A robot vacuum cleaner's bumper carries an infrared receiver that looks straight up into a mirror. Design the piece that holds the receiver and closes the assembly from below. Datum: the mirror's axis at the underside of the bumper's tab; z up, y forward, in mm.
- The receiver is 4 wide (x), 6 deep and 4 high. Its base must sit at z 0, centred on the axis.
- The tab has a hole of 17.6 diameter.
- A lens above the tab has two bosses of 4.2 diameter at (±5.7, 0), which end at z 0.2. They take 2.2 thread-forming screws from below.
- The receiver's cable, 1.6 thick, leaves downward and is already attached when the receiver goes in.
- Below z 0 the piece may reach 12 to each side and 10.5 behind the axis.
- Light loads; it moves with the bumper. Indoors, 500,000 a year.

The receiver has to stand in the mirror's focus, so location matters more than strength. A small ABS moulding does it, with the pocket formed by the core.

A disc of 21 mm, 1.8 mm thick, lies against the tab and overlaps its hole by 1.7 mm all round. Two 2.5 mm holes pass the screws into the lens's bosses. Those bosses stop 0.2 mm short of the disc, so the screws clamp the tab between lens and holder.

A collar 3 mm high surrounds the receiver. Its pocket is 4.1 by 6.1 mm, which leaves 0.05 mm a side for glue. The collar is 6.6 mm wide and clears the bosses by 0.3 mm on each side. A 2 mm slot runs from the middle to the rear edge, so the cable is laid in from behind and no plug has to pass a hole.

The part in build123d (millimetres):

```python
"""Beacon holder, drawn where it sits in the robot: z counts from the floor, and the brief's datum lies at (0, 155, 79.2)."""

import math
from build123d import *

def polar(r, bearing, about=(0, 0)):
    """A point at a bearing from the nose, positive to the right."""
    return about[0] + r * math.sin(math.radians(bearing)), about[1] + r * math.cos(math.radians(bearing))


def sides(*points):
    """Each point on the right and on the left."""
    return [(s * x, y) for x, y in points for s in (1, -1)]


def bearing(a, b):
    return math.degrees(math.atan2(b[0] - a[0], b[1] - a[1]))


THIN = 1.8
DRAFT = 0.55
BIG, SMALL = 2.9, 2.2  # thread-forming screws
CLEAR = {BIG: 3.2, SMALL: 2.5}
BOND = 0.1  # round a sensor in its pocket
BEACON = (0, 155)
BEACON_SEAT = 79.2
BEACON_SCREWS = sides((5.7, BEACON[1]))
RECEIVER = (4, 6, 4)


def rects(w, h, *points, r=0, turn=0):
    with BuildSketch() as s:
        with Locations(*(points or [(0, 0)])):
            if r:
                RectangleRounded(w, h, r, rotation=turn)
            else:
                Rectangle(w, h, rotation=turn)
    return s.sketch


def discs(d, *points):
    with BuildSketch() as s:
        with Locations(*(points or [(0, 0)])):
            Circle(d / 2)
    return s.sketch


def belt(*circles):
    """The outline that a belt takes round circles (centre, radius), given clockwise."""
    pairs = list(zip(circles, circles[1:] + circles[:1]))
    ways = [bearing(a, b) - math.degrees(math.acos((ra - rb) / math.dist(a, b))) for (a, ra), (b, rb) in pairs]
    with BuildSketch() as s:
        with BuildLine():
            for ((a, ra), (b, rb)), way, after in zip(pairs, ways, ways[1:] + ways[:1]):
                Line(polar(ra, way, a), polar(rb, way, b))
                ThreePointArc(polar(rb, way, b), polar(rb, way + (after - way) % 360 / 2, b), polar(rb, after, b))
        make_face()
    return s.sketch


def bar(a, b, width):
    return belt((a, width / 2), (b, width / 2))


def level(along, at):
    return {"X": Plane.YZ.offset(at), "Y": Plane.XZ.offset(-at), "Z": Plane.XY.offset(at)}[along]


def prism(sketch, start, end, along="Z", draft=None):
    """A sketch extruded from start to end. Over 3 mm it narrows by the draft; a negative draft widens it."""
    draft = DRAFT * (abs(end - start) > 3.001) if draft is None else draft
    plane = level(along, start)
    way = level(along, end).origin - plane.origin
    solids = []
    for face in sketch.faces():
        solid = Solid.extrude(plane.location * face, way)
        if draft:
            flanks = [f for f in solid.faces() if abs(f.normal_at().dot(plane.z_dir)) < 0.5]
            solid = solid.draft(flanks, Plane(plane.origin, z_dir=way), draft)
        solids.append(solid)
    return Part(solids)


def pad(sketch, root, tip, along="Z", draft=None):
    add(prism(sketch, root, tip, along, draft))


def pocket(sketch, mouth, floor, along="Z", draft=None):
    add(prism(sketch, mouth, floor, along, draft), mode=Mode.SUBTRACT)


def window(sketch, start, end, along="Z"):
    """A cut without draft, through a thin wall or for a pin."""
    pocket(sketch, start, end, along, 0)


with BuildPart() as p:
    pad(discs(21, BEACON), BEACON_SEAT - THIN, BEACON_SEAT)
    pad(rects(6.6, 8.6, BEACON), BEACON_SEAT, BEACON_SEAT + 3)
    window(rects(RECEIVER[0] + BOND, RECEIVER[1] + BOND, BEACON), BEACON_SEAT + 3, BEACON_SEAT)
    window(discs(CLEAR[SMALL], *BEACON_SCREWS), BEACON_SEAT - THIN, BEACON_SEAT)
    window(bar(BEACON, (0, BEACON[1] - 12), 2), BEACON_SEAT - THIN, BEACON_SEAT + 3)  # the lead is laid in from behind

result = p.part
```
